This is the visible front of a truck's bumper: a wall that hides and shields two safety scanners without blocking their view.

- Heights are from the floor. A 4 mm cover plate lies above, with its underside at 190 mm, and is the only piece that can carry the wall.
- The plate's edge is an arc of radius 1,750 mm with its front at x = -935, then 85 mm corners, 477 mm from the middle at the widest. Its ends run in to x = -624, y = ±415.
- Scanners 58 mm across hang at x = -832, y = ±428. They look out between 74 and 106 mm.
- A push of 300 N at the lower edge must leave no dent.
- Dry halls; 120 a year.

The wall hangs from the cover plate's rim and ends where the scanners begin to see. That makes it a strip 84 mm high, from 190 down to 106 mm.

I cut it from 3 mm S235 by laser and roll it to the plate's curve. One strip goes all the way round, so no joint shows. It is welded along its top edge with its outer face flush with the plate.

If a 300 N push at the lower edge spreads over twice the height, the weld line sees 300 x 84 / 252 = 100 MPa. The curve stiffens it further. Thicker sheet would also eat into the corners: with 3 mm, the scanners' housings keep about 7 mm to the inner face.

CAD program (CadQuery, mm):

```python
"""Bumper band."""

import math
import cadquery as cq


def polar(r, degrees, centre=(0, 0)):
    return (centre[0] + r * math.cos(math.radians(degrees)), centre[1] + r * math.sin(math.radians(degrees)))


BAND_PLAN = (-935, 1750, 13.4, 85, 6)  # front, radius, its half angle, corner, flat between them
BAND_TAIL, BAND_TOTAL, BAND_T, BAND_FOOT, BUMPER_TOP, BUMPER_TOP_T = 160, 110.5, 3, 106, 194, 4


def track(start, heading, moves):
    """Steps from a point and heading: a length runs straight, (radius, degrees) turns left, or right if negative."""
    steps, here = [], start
    for move in moves:
        if isinstance(move, tuple):
            side = math.copysign(90, move[1])
            centre = polar(move[0], heading + side, here)
            middle, end = (polar(move[0], heading - side + move[1] * f, centre) for f in (0.5, 1))
            heading += move[1]
        else:
            middle, end = None, polar(move, heading, here)
        steps.append((middle, end))
        here = end
    return steps


def draw(sketch, steps):
    """The steps of a track, drawn on from the sketch's current point."""
    for middle, end in steps:
        sketch = sketch.threePointArc(middle, end) if middle else sketch.lineTo(*end)
    return sketch


def bow(sketch, t, front, radius, turn, corner, flat, tail, total=90):
    """The section of a bent sheet round the drive end, from the near side to the far and back along its inside."""
    half = [(radius, -turn), flat, (corner, turn - total), tail]
    x, y = track((front, 0), 90, half)[-1][1]
    moves = [*half[:0:-1], (radius, -2 * turn), *half[1:]]
    back = [(m[0] - t, -m[1]) if isinstance(m, tuple) else m for m in moves]
    inside = polar(t, -total, (x, y))

    sketch = draw(sketch.moveTo(x, -y), track((x, -y), 90 + total, moves))
    return draw(sketch.lineTo(*inside), track(inside, 270 - total, back)).close()


band = bow(cq.Workplane("XY").workplane(offset=BAND_FOOT), BAND_T, *BAND_PLAN, BAND_TAIL, BAND_TOTAL).extrude(
    BUMPER_TOP - BUMPER_TOP_T - BAND_FOOT
)

result = band
```
